This screw locks the depth of an edge trimmer and also keeps its motor head from swinging round the 14 mm steel column that it slides on. Measured from the column's axis, the column has a keyway 5 mm wide with its floor at 4.5 mm, and the aluminium head has a 5 mm hole from 8 to 10.5 mm and an M6 thread from there to its outer face at 21 mm; the screw goes in from outside once the head is on the column, and a plastic wing knob turns it with 1 N·m. It must hold the head against 100 N of hand force, take 30 N of side force at a cutter 38.6 mm from the column's axis, and meet the keyway's closed upper end as the top stop; 50,000 are made yearly.

One screw does both jobs because its end is a plain round point, 4.97 mm in diameter and 7.5 mm long. The point runs in the 5 mm keyway with 0.03 mm of play and still passes through the core of the M6 thread when it is fitted. The side force gives up to 30 x 38.6 = 1,160 N·mm about the column. About 5.5 mm from the axis that is 210 N on the point, or 11 MPa in shear.

Its flat tip presses on the keyway's floor. With 1 N·m the force is 1/(0.2 x 0.006) = 830 N, and friction at the tip and on the column's opposite side holds 2 x 0.12 x 830 = 200 N. Over the tip's 15 mm² that is 55 MPa.

The screw is cold headed from 23MnB4 and hardened against wear at the tip, and the point is then ground to size. It is 19 mm long under the head, so 9 mm of thread engages when it clamps. The hexagon head, 10 mm across flats and 3 mm high, gives the knob flats to turn it by.

The part in CadQuery (millimetres):

```python
"""Clamp screw. Z = 0 lies under its head, 23.5 mm from the column's axis when it clamps; the tip points to -Z."""

import math
import cadquery as cq

KEYWAY_W = 5
CLAMP_D = 6
CLAMP_L, CLAMP_HEAD, DOG_D, DOG_L = 19, (10, 3), KEYWAY_W - 0.03, 7.5  # the clamp screw's dog point is the head's key and upper stop

dog_top = DOG_L - CLAMP_L

shank = (
    cq.Workplane("XZ")
    .polyline([
        (0, -CLAMP_L),
        (DOG_D / 2 - 0.3, -CLAMP_L),
        (DOG_D / 2, 0.3 - CLAMP_L),
        (DOG_D / 2, dog_top),
        (CLAMP_D / 2, dog_top + 0.1),
        (CLAMP_D / 2, 0),
        (0, 0),
    ])
    .close()
    .revolve(360, (0, 0, 0), (0, 1, 0))
)

head = cq.Workplane("XY").polygon(6, 2 * CLAMP_HEAD[0] / math.sqrt(3)).extrude(CLAMP_HEAD[1])

result = head.union(shank)
```
